Design the insulator that holds two live 24 V bars on a robot's aluminium rail.

- Datum: the rail's feed end, the middle of its web (y = 0) and its underside (z = 0).
- The web's face is at y = 3. Two hooks leave a slot from y = 3 to 5.2 and z = 16.8 to 43.2. Between their lips it is open from z = 18.6 to 41.4.
- Copper bars: 2 × 7 mm, centred at z = 23.9 and 36.1, with their backs at y = 5.
- Brushes 4 mm high press on the bars with 2 N, and may run 1 mm high or low.
- The brush holder passes at y = 15.75 at its closest.
- An entry piece begins 2,000.3 mm from the feed end. The cover must stay put at the feed end, where the web has a 2 mm pin hole, 20 mm from the end and at z = 30.
- It may be fitted at 0 °C and run at 40 °C, in dust and ammonia.
- Yearly need: 100.

A constant section two metres long that must insulate suits a PVC profile, sawn to length.

The back is 1.9 mm thick and 26 mm high, and slides behind the rail's hooks. Four ribs, 1.4 mm thick, reach out to y = 14. They form two channels of 7.2 mm for the 7 mm bars and stand between the poles. Lips of 0.4 mm keep the bars in and leave 6.4 mm open, which gives a 4 mm brush 1.2 mm each way while the cover sits in the middle of its slot. The 26 mm back can lie 0.2 mm high or low in the 26.4 mm slot, so a brush is sure of the full 1 mm; lips of 0.6 mm would leave it only 0.8 mm. A bar that lies hard against one rib still has 0.2 mm behind the lip of the other.

Length follows from heat. PVC grows about 47 × 10⁻⁶ per K more than aluminium, so over 1,976 mm and 40 K it gains 3.7 mm. Cut to 1,995.8 mm, it has 4.5 mm before the entry piece.

One 2 mm hole, 20 mm from the feed end, takes a pin into the web. It lies between the two inner ribs, away from both bars, and all growth goes to the other end.

The model, in build123d:

```python
"""Conductor cover. x = 0 is the feed end; the cover lies on the -y side, so the brief's y = 5 is y = -5 here."""

from collections import namedtuple
from functools import cache
from build123d import *

UP = (0, 0, 1)
ASTERN = (1, 0, 0)
NEAR = (0, -1, 0)
SIDES = (-1, 1)
RAIL_H = 60
WEB = 6
RAIL_L, STUB_L, JOINT_X, JOINT_GAP = 1800, 220, -785, 0.3
RAIL_FROM, RAIL_TO = JOINT_X - JOINT_GAP - STUB_L, JOINT_X + RAIL_L
SPRING_PIN = (2, 5)
STRIP_H, STRIP_FACE, STRIP_BACK, STRIP_FOOT, STRIP_RIB, STRIP_LIP = 22, 14, 5, 2, 1.4, 0.4
BAR_T, BAR_H, POLE_PITCH = 2, 7, 12.2  # a brush may run 1 high or low between the lips, even with the cover 0.2 off the middle of its slot
ENTRY_SEAT = 20
BAR_L, COVER_PIN_X = RAIL_TO - RAIL_FROM - ENTRY_SEAT - 0.5, 20
COVER_L = BAR_L - 4  # pinned at the feed, with room to grow for 40 K
POLE_Z = [RAIL_H / 2 + s * POLE_PITCH / 2 for s in SIDES]
Bore = namedtuple("Bore", "at along d depth through kind pitch sink", defaults=(True, "drill", 0, 0))


def at(point, up=UP, x=None):
    """A place whose z axis points along up."""
    return Location(Plane(origin=point, x_dir=x, z_dir=up))


def section(points, plane=Plane.XY, radius=0):
    """A sketch through the points, its corners rounded."""
    with BuildSketch(plane) as s:
        with BuildLine():
            Polyline(*points, close=True)
        make_face()
        if radius:
            fillet(s.vertices(), radius)
    return s.sketch


def turned(profile):
    """The solid of a profile of (radius, z)."""
    with BuildPart() as p:
        revolve(section(profile, Plane.XZ), Axis.Z)
    return p.part


@cache
def cutter(d, depth, through, kind, pitch, sink):
    core = d - pitch if kind == "tap" else d - 0.2 if kind == "ream" else d
    end = depth + {"tap": 3 * pitch + 0.5, "ream": 1, "drill": 0}[kind]
    mouth = [(sink / 2, -1), (sink / 2, 0), (d / 2, (sink - d) / 2)] if sink else [(d / 2, -0.5)]
    if through:
        floor = [(d / 2, depth + 0.5), (0, depth + 0.5)]
    else:
        floor = [(d / 2, depth), *([(core / 2, depth), (core / 2, end)] if core < d else []), (0, end + 0.3 * core)]
    return turned([(0, mouth[0][1]), *mouth, *floor])


def drill(bores):
    """Takes the holes out of the piece that is being built."""
    add([at(b.at, b.along) * cutter(*b[2:]) for b in bores], mode=Mode.SUBTRACT)


def strip_outline():
    """The conductor cover, as (y, z): four ribs, with lips that keep the two bars."""
    mid, lip = RAIL_H / 2, STRIP_BACK + BAR_T + 0.2
    a, b = POLE_Z[0] - BAR_H / 2 - 0.1, POLE_Z[0] + BAR_H / 2 + 0.1
    rib = lambda z, s: [(STRIP_FACE, z), (lip + 1.4, z), (lip + 1.4, z + s * STRIP_LIP), (lip, z + s * STRIP_LIP), (lip, z), (STRIP_BACK, z)]
    foot = mid - STRIP_H / 2 - STRIP_FOOT
    low = [(WEB / 2 + 0.1, foot), (STRIP_BACK, foot), (STRIP_BACK, a - STRIP_RIB), (STRIP_FACE, a - STRIP_RIB),
           *rib(a, 1), *reversed(rib(b, -1)), (STRIP_FACE, b + STRIP_RIB), (STRIP_BACK, b + STRIP_RIB)]
    return [(-y, z) for y, z in [*low, *[(y, RAIL_H - z) for y, z in reversed(low)]]]


COVER_HOLE = Bore((COVER_PIN_X, -WEB / 2 - 0.1, RAIL_H / 2), NEAR, SPRING_PIN[0], STRIP_BACK - WEB / 2 - 0.1)

with BuildPart() as p:
    extrude(section(strip_outline(), Plane.YZ), COVER_L, dir=ASTERN)
    drill([COVER_HOLE])

result = p.part
```
